We need a liquid tank for a spraying drone, 300 a year. It holds 10 litres of crop chemicals with about a litre to spare, and little more, so that the load can't slosh. It must drain fully, and no rain may stay on it.

Datum: the middle of its top; the front is -x, up is +z. The body sits above on eight M5 bolts in 8 mm sleeves, at (±166, ±67) and (±67, ±171), tightened from below. Four legs bolt to metal inserts with faces at y = ±159.5, centred on x = ±135, z = -41; the legs reach up to z = -26 and run down and outward. A filler neck with an 80 mm spigot stands at x = -290. The outlet's spigot is 28 mm, at x = y = 0. A pump lies below z = -199. The drone's arms fold down past the tank's four corners, and take the room beyond |x| + |y| = 348 in front and 378 at the rear, where |y| is over 150.

The liquid weighs 98 N; a hard landing puts 204 N into each leg.

HDPE resists the chemicals, and rotational moulding makes a closed shape of this size with cheap tools, which suits 300 a year. The wall is 3 mm, with rounded corners so that it stays even.

A 24 mm deep rim carries the bolts. They pass through moulded tubes with 2 degrees of draft, so no bolt hole reaches the liquid. Grooves below give room for heads and tool, and notches under the rim's four corners take the legs. The metal inserts are moulded into the notches' walls.

An outline wide enough for bolts and legs would hold too much. A well in the top, 290 x 300 x 104 mm with 15 degree sides, brings it down to 11.4 litres. Rain would stand in it, so a moulded tube drains it through the bottom. A level floor would measure about 175 x 185 mm, and some 3 mm of water, 0.1 litre, could stay on it. So the floor falls to the tube at 3 degrees, about 10 mm from its far corners. That slope alone would add 0.2 litre to the tank, so the well is 4 mm deeper at the tube than a level one.

The floor slopes to a flat sump at z = -195, with the outlet in its middle. The filler nose's belly runs back at 30 degrees, but is flat under the mouth. A film stays on that flat, and about 4 mm of liquid round the outlet's spigot, so the tank has to be rinsed to empty it fully.

The model, in build123d:

```python
"""Tank."""

import functools
from math import copysign, cos, radians, tan
from build123d import *

TOP_Z, PLATE_T, BODY_GAP, DECK_T = 544, 1.5, 66, 1.2
ROOF_Z = TOP_Z - PLATE_T
DECK_Z = ROOF_Z - BODY_GAP
BODY_Z = DECK_Z - DECK_T
CUSHION_T = 5
TANK_Z = BODY_Z - CUSHION_T
TANK_X, TANK_Y, TANK_WALL = 187, 192, 3
TANK_R, NOTCH_R, TANK_COVE = 8, 5, 3  # edges, edges of notches and grooves, inside corners
RIM_H, SIDE_H, BILGE_H, SUMP_H = 24, 73, 130, 195
BILGE_IN, SUMP_HALF = 36, 40
TANK_CORNERS = (332, 360)  # x + y of the cut corners, front and rear
NOTCH_X, NOTCH_Y, RELIEF_H, RELIEF_SLOPE = 114, 157, 62, 24
NECK_X, NECK_D, NECK_H, NECK_RAMP = -290, 102, 78, (-250, 30)
MOUTH_HOLE = 80
BOLT_SPREAD, BOLT_IN, BOLT_HOLE, BOLT_DRAFT, GROOVE_W = 67, 21, 10, 2, 18
TANK_BOLTS = [(a * (TANK_X - BOLT_IN), b * BOLT_SPREAD) for a in (-1, 1) for b in (-1, 1)] + [(a * BOLT_SPREAD, b * (TANK_Y - BOLT_IN)) for a in (-1, 1) for b in (-1, 1)]
INSERT_NECK = (28, 14, 5.5)
INSERT_BASE = (32, 18, 6.5)
INSERT_PROUD = 2.5
WELL, WELL_R, WELL_DRAFT, WELL_FALL = (290, 300, 104), (80, 40), 15, 3  # a hollow in the top: its size, the radii of its corners and its floor, the draft of its sides, and the fall of its floor to the drain
WELL_DRAIN, WELL_DRAIN_X = (14, 18), -60  # a moulded tube from the well's floor through the sloping floor beside the sump: its bore at the top and at the bottom
OUTLET_HOLE = 28
LEG_X = 135
LEG_BOLT_Z = (437, 421)


def rod(d, start, end, mode=Mode.ADD):
    """A round bar, or with Mode.SUBTRACT a hole, between two points."""
    start, end = Vector(start), Vector(end)
    return add(Solid.make_cylinder(d / 2, (end - start).length, Plane(start, z_dir=end - start)), mode=mode)


def bore(d, start, end):
    return rod(d, start, end, Mode.SUBTRACT)


def outline(points):
    """A face from its corners, in either order."""
    area = sum(a[0] * b[1] - b[0] * a[1] for a, b in zip(points, [*points[1:], points[0]]))
    return Face(Wire.make_polygon(points if area > 0 else points[::-1]))


def tank_planes():
    """The tank's flats, each as a point on it and its outward way."""
    side, bilge, sump = -SIDE_H, -BILGE_H, -SUMP_H
    planes = [((0, 0, 0), (0, 0, 1)), ((0, 0, sump), (0, 0, -1))]
    for way, half in ((Vector(1, 0), TANK_X), (Vector(-1, 0), TANK_X), (Vector(0, 1), TANK_Y), (Vector(0, -1), TANK_Y)):
        planes += [(way * half, way),
                   (way * half + (0, 0, side), way * (side - bilge) - (0, 0, BILGE_IN)),
                   (way * SUMP_HALF + (0, 0, sump), way * (bilge - sump) - (0, 0, half - BILGE_IN - SUMP_HALF))]
    return planes + [((a * size, 0, 0), (a, b, 0)) for a, size in zip((-1, 1), TANK_CORNERS) for b in (-1, 1)]


def tank_neck(wall):
    """The nose that carries the filler."""
    half, ramp = NECK_D / 2 - wall, radians(NECK_RAMP[1])
    with BuildPart(mode=Mode.PRIVATE) as neck:
        with BuildSketch(Plane.XY.offset(-wall)):
            with Locations((NECK_X, 0)):
                Circle(half)
                Rectangle(-NECK_X - NOTCH_X, 2 * half, align=(Align.MIN, Align.CENTER))
        extrude(amount=2 * wall - BILGE_H)
        knee = NECK_RAMP[0] + wall * tan(ramp / 2)
        with BuildSketch(Plane.XZ) as belly:
            add(outline([(NECK_X - NECK_D, 0), (NECK_X - NECK_D, wall - NECK_H), (knee, wall - NECK_H), (0, wall - NECK_H + knee * tan(ramp)), (0, 0)]))
            fillet([v for v in belly.vertices() if abs(v.X - knee) < 0.01], 40 - wall)
        extrude(amount=NECK_D, both=True, mode=Mode.INTERSECT)
        split(bisect_by=Plane.YZ.offset(BILGE_IN - TANK_X + 2), keep=Keep.BOTTOM)
        sides = [e for e in neck.edges() if e.center().X < BILGE_IN - TANK_X and (e.bounding_box().max.Z < 1 - NECK_H + wall) and e.bounding_box().size.X > 1]
        fillet(sides, TANK_R - wall)
        fillet([e for e in neck.edges().group_by(Axis.Z)[-1] if e.bounding_box().size.X > 1], NOTCH_R - 0.5 - wall)
    return neck.part


def tank_notches(wall):
    """The room for the legs, under the four corners of the rim."""
    relief, side = radians(RELIEF_SLOPE), NOTCH_Y - wall
    knee = wall * tan(relief / 2) - RELIEF_H
    with BuildPart(mode=Mode.PRIVATE) as notches:
        with BuildSketch(Plane.YZ.offset(NOTCH_X - wall)):
            add(outline([(side, wall - RIM_H), (side, knee), (side - (SUMP_H + knee) * tan(relief), -SUMP_H), (TANK_Y + 20, -SUMP_H), (TANK_Y + 20, wall - RIM_H)]))
        extrude(amount=100)
        fillet(notches.edges(), TANK_COVE + wall)
        mirror(about=Plane.XZ)
        mirror(about=Plane.YZ)
    return notches.part


def tank_groove(x, y, wall):
    """The room for a bolt, under the rim."""
    out = Vector(copysign(1, x), 0) if abs(y) == BOLT_SPREAD else Vector(0, copysign(1, y))
    with BuildPart(mode=Mode.PRIVATE) as groove:
        with BuildSketch(Plane(Vector(x, y, wall - RIM_H) + out * BOLT_IN, x_dir=out, z_dir=(0, 0, 1))):
            SlotCenterToCenter(2 * BOLT_IN, GROOVE_W + 2 * wall)
        extrude(amount=-BILGE_H)
        fillet(groove.edges().group_by(Axis.Z)[-1], TANK_COVE / 2 + wall)
    return groove.part


def tank_well(wall):
    long, wide, deep = WELL
    more = wall / cos(radians(WELL_DRAFT))
    with BuildPart(mode=Mode.PRIVATE) as well:
        with BuildSketch():
            RectangleRounded(long + 2 * more, wide + 2 * more, WELL_R[0] + more)
        extrude(amount=deep + wall, dir=(0, 0, -1), taper=WELL_DRAFT)
        fillet(well.edges().group_by(Axis.Z)[0], WELL_R[1] + wall)
        tip = deep + wall + 0.2  # of the cone that slopes the floor: just below it, within the drain
        add(Solid.make_cone(0, (tip + 1) / tan(radians(WELL_FALL)), tip + 1, Plane((WELL_DRAIN_X, 0, -tip))), mode=Mode.INTERSECT)
    return well.part


def tank_tube(x, y, wall):
    """The room in the moulded tube that takes a bolt through the rim."""
    foot = BOLT_HOLE / 2 + wall
    return Solid.make_cone(foot, foot + RIM_H * tan(radians(BOLT_DRAFT)), RIM_H, Plane((x, y, -RIM_H)))


LEG_INSERTS = [Plane((a * LEG_X, b * (NOTCH_Y + INSERT_PROUD), sum(LEG_BOLT_Z) / 2 - TANK_Z), (0, 0, 1), (0, b, 0)) for b in (-1, 1) for a in (-1, 1)]


def insert_room(wall=0.0):
    """A leg's insert without its threads, from its face; with wall, the skin that the moulding lays round its base."""
    with BuildPart(mode=Mode.PRIVATE) as room:
        with BuildSketch(Plane.XY.offset(wall - INSERT_NECK[2])):
            SlotOverall(*(size + 2 * wall for size in INSERT_BASE[:2]))
        extrude(amount=-INSERT_BASE[2] - 2 * wall)
        if wall:
            fillet(room.edges().filter_by(Plane.XY), wall)
        else:
            with BuildSketch():
                SlotOverall(*INSERT_NECK[:2])
            extrude(amount=-INSERT_NECK[2])
    return room.part


@functools.cache
def tank_body(wall=0.0):
    """The tank as it leaves the mould, solid; with wall, the room inside it."""
    core = Solid.make_box(800, 800, 800, Plane((-400, -400, -400)))
    for at, outward in tank_planes():
        core = core.split(Plane(at, z_dir=outward).offset(-TANK_R), Keep.BOTTOM)
    with BuildPart() as body:
        add(core.solid().offset_3d(None, TANK_R - wall, kind=Kind.ARC))
        add(tank_notches(wall), mode=Mode.SUBTRACT)
        fillet(body.edges(Select.NEW), NOTCH_R - wall)
        add([tank_groove(x, y, wall) for x, y in TANK_BOLTS], mode=Mode.SUBTRACT)
        fillet(body.edges(Select.NEW), NOTCH_R - wall)
        add(tank_well(wall), mode=Mode.SUBTRACT)
        fillet(body.faces().filter_by(Plane.XY).sort_by(Axis.Z)[-1].inner_wires().edges(), NOTCH_R - wall)
        add([tank_tube(x, y, wall) for x, y in TANK_BOLTS], mode=Mode.SUBTRACT)
        add(Solid.make_cone(WELL_DRAIN[1] / 2 + wall, WELL_DRAIN[0] / 2 + wall, SUMP_H - WELL[2] + 1, Plane((WELL_DRAIN_X, 0, -SUMP_H))), mode=Mode.SUBTRACT)  # cuts through the well's sloping floor
        add([place * insert_room(wall) for place in LEG_INSERTS], mode=Mode.SUBTRACT)
        add(tank_neck(wall))
        fillet([e for e in body.edges(Select.NEW) if (e @ 0.5).Z < -TANK_R], 1 + wall)
        split(bisect_by=Plane.XZ)
        mirror(about=Plane.XZ)
    return body.part


with BuildPart() as part:
    add(tank_body())
    add(tank_body(TANK_WALL), mode=Mode.SUBTRACT)
    bore(MOUTH_HOLE, (NECK_X, 0, 0), (NECK_X, 0, -2 * TANK_WALL))
    bore(OUTLET_HOLE, (0, 0, -SUMP_H), (0, 0, 2 * TANK_WALL - SUMP_H))

result = part.part
```
